The moving end of a cable carrier has to travel with the vertical unit of a gantry. Design the arm between the two.

Use the flat back of the vertical unit as datum for depth, its middle for width, and the line of its two M4 threads for height. The threads are 46 mm apart.

The carrier's end hangs under the arm, with its top 37.5 mm below the threads and its centre line 144 mm behind the back. It takes two M3 screws, 22 mm to the right of the middle and 15 mm in front of and behind that centre line.

Two things are in the way. A belt tensioner, 59 mm wide, stands 11 mm out of the back from 22 to 58 mm below the threads. A fixed beam, with its top 62 mm below them, lies 4 to 107 mm behind the back.

The carrier loads the arm with about 5 N. 200 a year.

The arm has to leave the back above the tensioner, come down behind it and still pass over the beam. Three bends in one strip do that: a screwed tab, a 30 mm step backward, a drop of 25 mm, and a long shelf that ends 166 mm behind the back. The shelf's underside is 24.5 mm above the beam, and the drop passes about 19 mm behind the tensioner's screws.

The strip is 64 mm wide and 1.5 mm thick. Strength is no issue: 5 × 143 = 716 N mm at the tab gives 30 MPa. Sag is what chooses the material. In steel the carrier's end drops about 2 mm; the same strip in aluminium would drop about 6 mm.

It is laser-cut from DC01 with two M4 clearance holes in the tab and two for M3 in the shelf, bent from the tab downward, and painted against rust.

CAD program (OpenSCAD, mm):

```openscad
// Carrier bracket. x from the middle of the Z unit; y runs backward and z up, with the unit's back at y = 146 and its two M4 threads at z = 553.

$fn = 96;
eps = 0.01;

BOTH = [-1, 1];
CLEARANCE = [[3, 3.4], [4, 4.5], [5, 5.5], [6, 6.6], [8, 9]];
SHEET = 1.5;
COLUMN_FRONT = 150;
BEAM_FRONT = 44;
BEAM_Y = COLUMN_FRONT + BEAM_FRONT;
X_ARM_TOP = 48;
CARRIER_TRAY_Z = 388;
CARRIER_Y = 290;
CARRIER_R = 52;
CARRIER_END = [30, 44, 22];
Z_BACK_Y = BEAM_Y - X_ARM_TOP;
BRACKET_W = 64;  // carrier bracket
BRACKET_SCREW = [23, 553];

function heading(a, b) = atan2(b.y - a.y, b.x - a.x);
function normal(h) = [-sin(h), cos(h)];

// The points of one bend, on one side of the sheet.
function bend(before, corner, after, side, t) =
    let (
        a = heading(before, corner),
        h = heading(corner, after) - a,
        turn = atan2(sin(h), cos(h)),
        r = 1.5 * t * sign(turn),
        setback = 1.5 * t * tan(abs(turn) / 2),
        centre = corner - setback * [cos(a), sin(a)] + r * normal(a),
        steps = ceil($fn * abs(turn) / 360)
    )
    [for (i = [0:steps]) centre + (side * t / 2 - r) * normal(a + turn * i / steps)];

// One side of a folded strip, from its first point to its last.
function edge(points, side, t) =
    let (n = len(points) - 1)
    concat(
        [points[0] + side * t / 2 * normal(heading(points[0], points[1]))],
        [for (i = [1:n - 1]) each bend(points[i - 1], points[i], points[i + 1], side, t)],
        [points[n] + side * t / 2 * normal(heading(points[n - 1], points[n]))]
    );

// A strip of sheet whose middle runs through the points in y and z, bent at one thickness, centred on x = 0.
module folded(points, length, t = SHEET) {
    left = edge(points, 1, t);
    right = edge(points, -1, t);
    rotate([90, 0, 90])
        linear_extrude(length, center = true)
            polygon(concat(left, [for (i = [len(right) - 1:-1:0]) right[i]]));
}

// Clearance holes through a sheet, from the points along z turned by the angles.
module cleared(points, angles, m, depth) {
    for (p = points)
        translate(p)
            rotate(angles)
                translate([0, 0, -eps])
                    cylinder(d = lookup(m, CLEARANCE), h = depth + 2 * eps);
}

CARRIER_FLOOR = CARRIER_TRAY_Z + SHEET;
CARRIER_LOW_Z = CARRIER_FLOOR + CARRIER_END[2] / 2;
CARRIER_HIGH_Z = CARRIER_LOW_Z + 2 * CARRIER_R;
CARRIER_ROOF = CARRIER_HIGH_Z + CARRIER_END[2] / 2;
CARRIER_HOLES = [for (side = BOTH) [CARRIER_END[0] / 2 + 7, side * 15]];

back = Z_BACK_Y + SHEET / 2;
step = BRACKET_SCREW[1] - 12;
roof = CARRIER_ROOF + SHEET / 2;

module bracket() {
    difference() {
        folded([
            [back, step + 22],
            [back, step],
            [back + 30, step],
            [back + 30, roof],
            [CARRIER_Y + CARRIER_END[1] / 2, roof]
        ], BRACKET_W);
        cleared([for (side = BOTH) [side * BRACKET_SCREW[0], Z_BACK_Y, BRACKET_SCREW[1]]], [-90, 0, 0], 4, SHEET);
        cleared([for (h = CARRIER_HOLES) [h.x, CARRIER_Y + h.y, CARRIER_ROOF]], [0, 0, 0], 3, SHEET);
    }
}

bracket();
```
